- Carries the linkage that swings a mop pad, and ties a robot's right flank to its chassis.
- Datum: floor under the robot's centre; x right, y ahead, z up, in mm. Pairs are (y, z).
- Journals: crank 7.2 across at (−41.5, 48.5); rocker 5.6 at (5.5, 73.5); shaft hub 8.7 at (−53.4, 65.5). Crank torque peaks at 1.2 N·m.
- Chassis bosses: tops at z 69 at x 124, y 28, and at z 40 at x 134.5, y −71.
- Wheel spring: hooks on at (−15.5, 64), x 135.9, and pulls 14 N forward.
- The wheel arm's horn, x 139 to 141, must stop at y 38.1, z 54 to 61.
- Flank cover and post meet this part at x 157.2, y −11, between z 74 and 77; one side may carry the robot's whole 50 N.
- Room: wheel arm up to x 141, rocker from x 143.8; deck at z 79, and at z 75 behind y −52.
- 300,000 a year.

Only 2.8 mm is free between wheel arm and rocker, yet bearings, a spring hook, a stop and a bracket must hang on this plate. Die-cast zinc gives all of them in one piece with a 2 mm plate, 0.4 mm clear on both sides. Paint protects it.

The plate gets its stiffness from ribs 7.5 mm deep on the inboard side. Crank and rocker run in bosses that make their bores 5.6 mm long, while the shaft's hub needs only the plate.

The bracket to the flank is about 3 mm thick and 8.3 mm wide. Lifted by one side, it sees 50 N × 13.8 mm / 14 mm³ = 49 MPa at its root, far below zinc's yield. Its screw slot is open at the tip, so the die needs no slide for it. The chassis ears have open slots for the same reason.

A 3 mm pin holds the wheel spring at 14 × 5.5 / 2.65 = 29 MPa.

The model, in CadQuery:

```python
"""Flank frame right."""

import math
import cadquery as cq

WALL, SLIGHT = 3.0, 0.6
CLEAR_S = 2.4
SMALL_COVE = 0.8
DECK0 = 79
SHELF0 = 75
COVER_Y = -55
FLANK_POST = (157.2, -11)
BRACKET_Z = (74, 77)
BRACKET_Y = (-14, -5.7)
BRACKET_TIP = 160.6
MODULE, PINION_TEETH, WHEEL_TEETH = 0.6, 13, 48
STAGE = MODULE * (PINION_TEETH + WHEEL_TEETH) / 2
AXLE = (-5, 36)
ARM_RISE = math.degrees(math.asin(4 / (3 * STAGE)))
ARM_X = (128, 141)
ARM_SPLIT = 133
WHEEL_DROP = 27
HORN = (54, 58)
HORN_R = 3.6
ANCHOR = (-15.5, 64)
CRANK = (-41.5, 48.5)
ROCKER_PIVOT = (5.5, 73.5)
ROCKER_JOURNAL = 5.6
FRAME_FOOT = 24.5
PAD_MODULE = 0.8
CRANK_TEETH = 39
SHAFT_TEETH = 13
SHAFT_ANGLE = 125
FRAME_X = (141.4, 143.4)
FRAME_EARS, FRAME_BOSS_X = [(124, 28, 69), (134.5, -71, 40)], 137.8


def polar(r, angle, centre=(0, 0)):
    return centre[0] + r * math.cos(math.radians(angle)), centre[1] + r * math.sin(math.radians(angle))


def heading(a, b):
    return math.degrees(math.atan2(b[1] - a[1], b[0] - a[0]))


PIVOT = polar(3 * STAGE, -ARM_RISE, AXLE)
CROSS_SHAFT = polar(PAD_MODULE * (CRANK_TEETH + SHAFT_TEETH) / 2, SHAFT_ANGLE, CRANK)


def side_view(start, end, y, z):
    """A workplane at x = start, centred on (y, z) and facing end."""
    return cq.Workplane(cq.Plane((start, y, z), (0, 1, 0), (math.copysign(1, end - start), 0, 0)))


def bar(y0, y1, z0, z1, start, end, taper=0):
    """A rectangular bar along x, narrowing by the taper from start to end."""
    return side_view(start, end, (y0 + y1) / 2, (z0 + z1) / 2).rect(y1 - y0, z1 - z0).extrude(abs(end - start), taper=taper)


def pin(d, at, start, end, taper=0):
    """A round pin along x, narrowing by the taper from start to end."""
    return side_view(start, end, *at).circle(d / 2).extrude(abs(end - start), taper=taper)


JOURNAL = 7.2
SHAFT_JOURNAL = 8.7


def shelf(root, tip, y, z):
    """A shelf with an open slot for a screw at its tip, so that it draws along x."""
    ear = (
        cq.Workplane("XY", origin=(0, 0, z))
        .moveTo(root, y - 4)
        .lineTo(root, y + 4)
        .lineTo(tip - 3.5, y + 3.7)
        .lineTo(tip - 3.5, y + 1.65)
        .lineTo(tip, y + 1.6)
        .threePointArc((tip + 1.6, y), (tip, y - 1.6))
        .lineTo(tip - 3.5, y - 1.65)
        .lineTo(tip - 3.5, y - 3.7)
        .close()
        .extrude(WALL)
    )
    return ear.intersect(bar(y - 6, y + 6, z - 0.01, z + WALL + 0.01, root, tip - 4, SLIGHT))


HORN_STOP = polar(math.dist(PIVOT, HORN), heading(PIVOT, HORN) + WHEEL_DROP, PIVOT)[0] - HORN_R


def make_flank_frame_right():
    """Carries the crank, the rocker, the cross shaft's end and the flank cover."""
    x0, x1 = FRAME_X
    frame = (
        cq.Workplane("YZ", origin=(x0, 0, 0))
        .polyline([
            (HORN_STOP, FRAME_FOOT),
            (HORN_STOP, 72),
            (14, DECK0 - 0.3),
            (COVER_Y + 3, DECK0 - 0.3),
            (COVER_Y + 3, SHELF0 - 0.3),
            (-81, SHELF0 - 0.3),
            (-81, FRAME_FOOT),
        ])
        .close()
        .extrude(x1 - x0)
        .edges("|X and (<Y or (>Y and (not <Z)))")
        .fillet(2)
        .edges("|X and >Y and <Z")
        .fillet(3)
    )
    frame = frame.union(pin(12, CRANK, x0, FRAME_BOSS_X, 2)).union(pin(9.6, ROCKER_PIVOT, x0, FRAME_BOSS_X, 2))

    # ribs
    for rib in [(-80.5, -77.3, 34.5, 73), (-65, -62, 34.5, 73), (-40, -2, 70.5, 75), (-27, -23, 64, 71)]:
        frame = frame.union(bar(*rib, x0, x0 - 7.5, 2))

    # the hanging wheel arm's horn meets this lug
    frame = frame.union(bar(HORN_STOP - 4, HORN_STOP, 54, 61, x0, ARM_X[1] - 1.8))
    frame = frame.union(pin(3, ANCHOR, x0, ARM_SPLIT, SLIGHT))
    for ear in FRAME_EARS:
        frame = frame.union(shelf(x0, *ear))

    # the bracket crosses the slit ahead of the pad arm's sweep; the flank cover's front wall lies along its edge and so can't turn
    frame = frame.union(bar(*BRACKET_Y, BRACKET_Z[0] - 0.1, BRACKET_Z[1] + 0.1, x1, BRACKET_TIP, SLIGHT))
    frame = frame.edges(
        cq.selectors.BoxSelector(
            (x1 - 0.1, BRACKET_Y[0] - 0.2, BRACKET_Z[0] - 0.2),
            (x1 + 0.1, BRACKET_Y[1] + 0.2, BRACKET_Z[1] + 0.2),
        )
    ).fillet(SMALL_COVE)

    # forked, so that it draws along x
    r, mouth = CLEAR_S / 2, (BRACKET_TIP + 1, FLANK_POST[1])
    lean = math.degrees(math.acos(-0.1 / math.dist(FLANK_POST, mouth)))
    fork = (
        cq.Workplane("XY", origin=(0, 0, BRACKET_Z[0] - 1))
        .moveTo(*polar(r, -lean, FLANK_POST))
        .threePointArc(polar(r, 180, FLANK_POST), polar(r, lean, FLANK_POST))
        .lineTo(*polar(r + 0.1, lean, mouth))
        .lineTo(*polar(r + 0.1, -lean, mouth))
        .close()
        .extrude(BRACKET_Z[1] - BRACKET_Z[0] + 2)
    )
    return (
        frame.cut(fork)
        .cut(pin(JOURNAL + 0.15, CRANK, FRAME_BOSS_X, x1, -SLIGHT))
        .cut(pin(ROCKER_JOURNAL + 0.1, ROCKER_PIVOT, x1, FRAME_BOSS_X, SLIGHT))
        .cut(pin(SHAFT_JOURNAL + 0.15, CROSS_SHAFT, x0, x1))
    )


result = make_flank_frame_right()
```
